This part closes the gap between floor and side wall of a sweeping robot's roller chamber, so that suction and litter stay inside. One is needed on each side: 800 a year.

Datum: the floor point under the roller's axis.

1. The wall's flat outer face ends 20 mm above the floor. On the left this face is a cover's, which reaches only from 57 mm ahead to 53.5 mm behind. It has M4 threads 40 mm ahead and 40 mm behind, 30 mm up.
2. A round bearing flange, 60 mm across, stands on the face, centred 52 mm up.
3. The chamber runs from a flap 72 mm ahead to a rear seal 135.5 mm behind.
4. From 55 mm behind, a tray slides out sideways 22.5 mm above the floor.
5. A guard passes 3.5 mm outside the face.
6. As the roller wears, the wall comes down by up to 10 mm; it may then rub on the floor.

Since the wall comes down 10 mm, whatever closes the gap must bend. I cut it from 2 mm rubber sheet by laser, and glue it to a 1 mm plate of stainless steel. Together they are 3 mm thick; that fits inside the guard with 0.5 mm to spare. Being flat, one piece serves both sides: on the left its plate lies against the cover, and on the right, turned over, the plate faces outwards. That does no harm, as the glued plate keeps the tail straight from either side.

The strip is 207 mm long, from the flap to 0.5 mm short of the rear seal. Its lower edge hangs 3 mm above the floor, so it does not drag when the roller is new. With a worn roller it would lie 7 mm below floor level, and folds over instead.

Its upper edge stays at 21 mm where the tray slides out. Only around the two screws does it rise, to 38 mm. Between them a 62 mm arc clears the bearing flange by 1 mm. The holes are 4.5 mm for M4 screws.

The plate keeps the tail in its place. On the left its last 81.5 mm have no wall behind them. They are 18 mm high, and if they were 3 mm of rubber alone, of about 5 MPa, a push of only 0.01 N at the end would bend them by 0.01 x 81.5³ / (3 x 5 x 40.5) = 9 mm, so the suction would draw them in. The plate has the strip's outline and holes, but ends 15 mm above the floor, which leaves 5 mm with a worn roller. Its tail is 6 mm high, and the same push bends it by only 0.01 x 81.5³ / (3 x 200,000 x 0.5) = 0.02 mm. The glue must hold the rubber along the whole tail: 12 of its 18 mm hang below the plate, and the suction would tip loose rubber in under the plate's edge. The plate is deburred, as hands pass it when the tray comes out.

CAD program (build123d, mm):

```python
"""Side seal. Its tail runs under the tray to the rear seal.
Drawn flat: x runs to the rear, y up from the floor. The floor point under the roller's axis is at x = -72, y = 0."""

import math
from build123d import *

SHEET = 2.5
CLEAR = {3: 3.4, 4: 4.5, 5: 5.5, 6: 6.6, 8: 9}
ROLLER_Y = -72
ROLLER_D = 104
ROLLER_Z = ROLLER_D / 2
DECK_LOW = 20
TRAY_REAR = 60
HOUSING_FLANGE = 60
BAFFLE_Y = -140
BAFFLE_SEAT = 4
SEAL_LOW, SIDE_RUBBER, SIDE_SEAL_SCREWS = 3, 2, [(ROLLER_Y + u * 40, 30) for u in (1, -1)]
BACKING, BACKING_LOW = 1, 15            # steel plate glued to the rubber: its thickness, and the height of its lower edge
DOWN = (Align.CENTER, Align.CENTER, Align.MAX)


def level(z=0):
    return Plane.XY.offset(z)


def outline(corners):
    """A face through corners (u, v) or (u, v, radius)."""
    face = Face(Wire.make_polygon([c[:2] for c in corners]))
    for c in corners:
        if len(c) > 2 and c[2]:
            face = face.fillet_2d(c[2], [min(face.vertices(), key=lambda v: math.dist((v.X, v.Y), c[:2]))])
    return face if face.normal_at().Z > 0 else -face


def prism(plane, face, depth, mode=Mode.ADD):
    """Extrudes a face, or the outline through corners, from a plane."""
    face = outline(face) if isinstance(face, list) else face
    return extrude(plane.location * face, amount=depth, dir=plane.z_dir, mode=mode)


def disc(d, at=(0, 0)):
    return Pos(*at) * Face(Wire.make_circle(d / 2))


def holes(places, d, depth, above=1):
    """Holes down the z of each place."""
    with Locations(*[p * Pos(0, 0, above) for p in places]):
        Cylinder(d / 2, depth + above, align=DOWN, mode=Mode.SUBTRACT)


def flat(face, t, *drilled):
    """A flat piece with rows of round holes: (places, diameter)."""
    with BuildPart() as piece:
        prism(level(), face, t)
        for points, d in drilled:
            holes([Pos(*p, t) for p in points], d, t)
    return piece.part


(y1, z), (y0, _) = SIDE_SEAL_SCREWS
nose, tail, low = BAFFLE_Y - BAFFLE_SEAT, TRAY_REAR + SHEET + 0.5, DECK_LOW + 1
line = [(nose, SEAL_LOW, 6), (tail, SEAL_LOW), (tail, low), (y1 + 9, low, 3), (y1 + 9, z + 8, 3), (y0 - 12, z + 8, 3), (nose, low, 3)]

# The plate lies at z = 0, and the rubber on it; on the left z = 0 is the cover's face
plate_line = [(nose, BACKING_LOW, 2), (tail, BACKING_LOW), *line[2:]]
plate, rubber = [flat(outline(corners) - disc(HOUSING_FLANGE + 2, (ROLLER_Y, ROLLER_Z)), t, (SIDE_SEAL_SCREWS, CLEAR[4]))
                 for corners, t in ((plate_line, BACKING), (line, SIDE_RUBBER))]

# Glued together they are one piece, and are drawn as one solid
with BuildPart() as seal:
    add(plate)
    add(Pos(0, 0, BACKING) * rubber)

result = seal.part
```
